This part joins the motors of a 25 g indoor quadcopter and guards its propellers. Datum: craft centre, flight board underside z = 0, front −y; mm.

- Motors: upright 6.0 cans at (±23, ±23), nose radius 0.6, front faces z = 0.6. Pushed in from below, removable by hand, warm.
- Propellers: 31 diameter, tips z 3.1 to 4.0, hubs from z = 1.6. Rear left (+x, +y) turns anticlockwise from above, neighbours opposite. Walls must meet the guard first.
- Board: 0.8 thick, open round notches, 4.0 diameter, on both axes, bottoms 16.5 from centre.
- Camera carrier on the board: 1.0 thick, 4.0 eyes on both axes, outer ends at 19.6, open inward.
- Battery carrier under the board: 0.8 thick, 4.0 eyes on the y axis, outer ends at 20.4, open inward.
- Cell: 11.5 wide, slides in from the rear, pressed up against this part at z = −5.4.
- Landing: 2.5 N up on any motor.
- Outline within 95 square.
- 200 a year.

The motors must come out by hand, so the frame itself has to be the spring. I print it in PETG, which should stay sprung beside warm motors. It lies on its flat underside, so the struts bend along their layers.

Each motor sits in an open C: bore 5.9 mm, wall 1.2 mm, gap 2 mm. A 0.15 mm lip above the can's nose takes thrust and landings.

Eight struts, 4.6 mm high and about 1.35 mm wide, lean 30 degrees along the propeller swirl. With 2.5 N shared by two struts over 23.5 mm, they see about 17 MPa.

The guards have a 16.5 mm throat radius and flare past the blade tips. They step down inboard to save plastic.

Four 3.1 mm posts have 0.3 mm catches: inboard over the board, outboard over the camera carrier's eyes. Coned heads lead both on. The front post's foot has a 35 degree ramp that guides the cell's nose under the strut.

The model, in CadQuery:

```python
"""Main frame; z = 0 is its underside, 5.4 below the flight board's underside."""

import cadquery as cq
from math import atan2, cos, hypot, radians, sin, sqrt, tan

MOTOR_XY = 23  # 46 mm square, 65 mm diagonal
BOARD_PATTERN = 25.5  # standard whoop board pattern, turned 45 degrees
POST_AT = BOARD_PATTERN / sqrt(2)
CAN_D = 6
CAN_NOSE_R = 0.6
COLLAR_D, COLLAR_H, COLLAR_GAP, COLLAR_TIP_R, COLLAR_BLEND = 8.3, 6.2, 2, 0.7, 0.8
COLLAR_BORE = CAN_D - 0.1  # a sprung C on the standard 6 mm can; it prints 0.1 to 0.2 smaller
LIP_W, LIP_ABOVE = 0.15, 0.2  # the lip that stops the can's nose, and how far it stands above the can's face
LEAD_IN = 0.3
STRUT_H, STRUT_W_FOOT, STRUT_W_TOP = 4.6, 1.4, 1.3
STRUT_LEAN = 30  # each strut leans into the swirl of its propeller
RING_INSIDE = [(16.5, 0), (16.5, 5.6), (17.7, 9.8)]  # radius, height: a duct with a bell mouth
RING_OUTSIDE = [(17.8, 0), (17.8, 5.6), (18.9, 9.5)]
RING_H = RING_INSIDE[-1][1]
RAMP_FROM, RAMP_TO, RAMP_STEPS = -3.5, 10.5, 13  # along the outboard diagonal, from the motor's axis
JUNCTION_R = 0.8
SEAT_D, HEAD_D, HEAD_H = 4.4, 3.7, 1
HEAD_FLAT_D, HEAD_RIM_H = 2.7, 0.3  # the cone between rim and flat leads the board and the mount's eyes on
CATCH, SNAP_PLAY = 0.3, 0.2  # the square ledges over the board and over the eye, and the play under them
BARB_W = 2.2  # the inboard side of each head reaches down to the board
POST_D = HEAD_D - 2 * CATCH
KEEL_D, KEEL_Y, KEEL_RAMP_H, KEEL_RAMP = 3, -16.6, 1.4, 35  # the front post's foot, sloped to lead the cell's nose under the struts
CELL_W = 11.5
HOLDER_T = 0.8
BOARD_T = 0.8
MOUNT_T = 1
PROP_D = 31

diagonal = cq.Plane(origin=(MOTOR_XY, MOTOR_XY, 0), xDir=(1, 1, 0), normal=(1, -1, 0))


def strut_section(height, width, side):
    """Plan of a rear or a side strut at one height, from its post to the rear left motor."""
    lean = (height - STRUT_H / 2) * tan(radians(STRUT_LEAN)) * (-1 if side else 1)
    corners = [(0, POST_AT + lean - width / 2), (MOTOR_XY, MOTOR_XY + lean - width / 2),
               (MOTOR_XY, MOTOR_XY + lean + width / 2), (0, POST_AT + lean + width / 2)]
    return [(y, x) for x, y in reversed(corners)] if side else corners


def strut(side):
    """A rear or a side strut."""
    return (
        cq.Workplane("XY")
        .polyline(strut_section(0, STRUT_W_FOOT, side)).close()
        .workplane(offset=STRUT_H)
        .polyline(strut_section(STRUT_H, STRUT_W_TOP, side)).close()
        .loft(ruled=True)
    )


def flare_middle(throat, rim):
    """Middle of the arc that leaves the throat upright and ends at the rim."""
    out, up = rim[0] - throat[0], rim[1] - throat[1]
    radius, half_angle = hypot(out, up) ** 2 / (2 * out), atan2(out, up)
    return throat[0] + radius * (1 - cos(half_angle)), throat[1] + radius * sin(half_angle)


def sector(height):
    """Plan of the opening between the two struts at one height."""
    lean = (height - STRUT_H / 2) * tan(radians(STRUT_LEAN))
    return [(0, 0), (POST_AT - lean, 0), (MOTOR_XY - lean, MOTOR_XY - 1), (MOTOR_XY - 1, MOTOR_XY + lean),
            (0, POST_AT + lean)]


def guard_ring():
    """The rear left guard: a flared duct, stepped down toward the middle and open between its two struts."""
    run, rise = (RAMP_TO - RAMP_FROM) / (RAMP_STEPS - 1), (RING_H - STRUT_H) / RAMP_STEPS
    stairs = [(RAMP_FROM + k * run, STRUT_H + (k + up) * rise) for k in range(RAMP_STEPS) for up in (0, 1)]
    duct = (
        cq.Workplane(diagonal)
        .moveTo(*RING_INSIDE[0])
        .lineTo(*RING_INSIDE[1])
        .threePointArc(flare_middle(*RING_INSIDE[1:]), RING_INSIDE[2])
        .lineTo(RING_OUTSIDE[2][0], RING_H)
        .lineTo(*RING_OUTSIDE[2])
        .threePointArc(flare_middle(*RING_OUTSIDE[1:]), RING_OUTSIDE[1])
        .lineTo(*RING_OUTSIDE[0])
        .close()
        .revolve(360, (0, 0, 0), (0, 1, 0))
    )
    above_stairs = (
        cq.Workplane(diagonal)
        .polyline(stairs[::-1] + [(-PROP_D, STRUT_H), (-PROP_D, RING_H + 1), (RAMP_TO, RING_H + 1)])
        .close()
        .extrude(PROP_D, both=True)
    )
    opening = (
        cq.Workplane("XY", origin=(0, 0, -1))
        .polyline(sector(-1)).close()
        .workplane(offset=STRUT_H + 2)
        .polyline(sector(STRUT_H + 1)).close()
        .loft(ruled=True)
    )
    return duct.cut(above_stairs).cut(opening)


def snap_post(side):
    """A post on +y. It grows out of the leaning struts; its shoulder carries the board, its barb and head hold board and mount down."""
    foot = POST_AT + STRUT_H / 2 * tan(radians(STRUT_LEAN)) * (1 if side else -1)
    shoulder = STRUT_H + HOLDER_T
    barb = shoulder + BOARD_T + SNAP_PLAY
    neck = barb + MOUNT_T
    post = (
        cq.Workplane("XY", origin=(0, POST_AT, barb))
        .circle(HEAD_D / 2)
        .extrude(MOUNT_T)
        .intersect(
            cq.Workplane("XY", origin=(0, POST_AT - HEAD_D, barb))
            .box(BARB_W, HEAD_D, MOUNT_T, centered=(True, False, False))
        )
    )
    shank = cq.Workplane("XY", origin=(0, POST_AT, shoulder)).circle(POST_D / 2).extrude(neck - shoulder)
    head = (
        cq.Workplane("YZ", origin=(0, POST_AT, neck))
        .polyline([(0, 0), (HEAD_D / 2, 0), (HEAD_D / 2, HEAD_RIM_H), (HEAD_FLAT_D / 2, HEAD_H), (0, HEAD_H)])
        .close()
        .revolve(360, (0, 0, 0), (0, 1, 0))
    )
    holder = (
        cq.Workplane("XY", origin=(0, POST_AT, STRUT_H))
        .circle((SEAT_D if side else HEAD_D) / 2)
        .extrude(HOLDER_T)
    )
    root = (
        cq.Workplane("XY")
        .moveTo(0, foot).circle((STRUT_W_FOOT + 0.3) / 2)
        .workplane(offset=STRUT_H)
        .moveTo(0, POST_AT).circle(SEAT_D / 2)
        .loft(ruled=True)
    )
    return post.union(shank).union(head).union(holder).union(root)


end_post, side_post = snap_post(False), snap_post(True)
bore = COLLAR_BORE / 2
seat = COLLAR_H - LIP_ABOVE - CAN_NOSE_R * (2 - sqrt(2)) + CAN_D / 2 - bore  # the can's rounded nose stops on a 45 degree slope

frame = strut(False).union(strut(True)).union(guard_ring())
frame = (
    frame.edges()
    .filter(lambda e: abs(e.BoundingBox().zlen - STRUT_H) < 0.1
            and 2 < min(e.Center().x, e.Center().y) < MOTOR_XY / 2)
    .fillet(JUNCTION_R)
)

collar = (
    cq.Sketch()
    .circle(COLLAR_D / 2)
    .push([(COLLAR_D / 2, 0)])
    .rect(COLLAR_D, COLLAR_GAP, mode="s")
    .reset()
    .vertices(">X")
    .fillet(COLLAR_TIP_R)
)
collar_plane = cq.Plane(origin=(MOTOR_XY, MOTOR_XY, 0), xDir=(1, 1, 0), normal=(0, 0, 1))
frame = frame.union(cq.Workplane(collar_plane).placeSketch(collar).extrude(STRUT_H))
frame = (
    frame.edges()
    .filter(lambda e: abs(e.BoundingBox().zlen - STRUT_H) < 0.1
            and e.Center().x + e.Center().y < 2 * MOTOR_XY
            and bore + 1 < (e.Center() - diagonal.origin).Length < COLLAR_D)
    .fillet(COLLAR_BLEND)
)
frame = frame.union(
    cq.Workplane(collar_plane).placeSketch(collar).extrude(COLLAR_H - STRUT_H).translate((0, 0, STRUT_H))
)
can = (
    cq.Workplane(diagonal)
    .polyline([(0, 0), (bore + LEAD_IN, 0), (bore, LEAD_IN), (bore, seat), (bore - LIP_W, seat + LIP_W),
               (bore - LIP_W, COLLAR_H), (0, COLLAR_H)])
    .close()
    .revolve(360, (0, 0, 0), (0, 1, 0))
)
frame = frame.cut(can)
frame = frame.mirror("YZ", union=True)
frame = frame.mirror("XZ", union=True)

for post, start_angle in ((end_post, 0), (side_post, 90)):
    for angle in (start_angle, start_angle + 180):
        frame = frame.union(post.rotate((0, 0, 0), (0, 0, 1), angle))

frame = frame.union(cq.Workplane("XY", origin=(0, KEEL_Y, 0)).circle(KEEL_D / 2).extrude(STRUT_H))
nose = KEEL_Y + KEEL_D / 2
keel_ramp = (
    cq.Workplane("YZ")
    .polyline([(nose - KEEL_RAMP_H / tan(radians(KEEL_RAMP)), 0), (nose, 0), (nose, KEEL_RAMP_H)])
    .close()
    .extrude(CELL_W / 2, both=True)
)

result = frame.cut(keel_ramp)
```
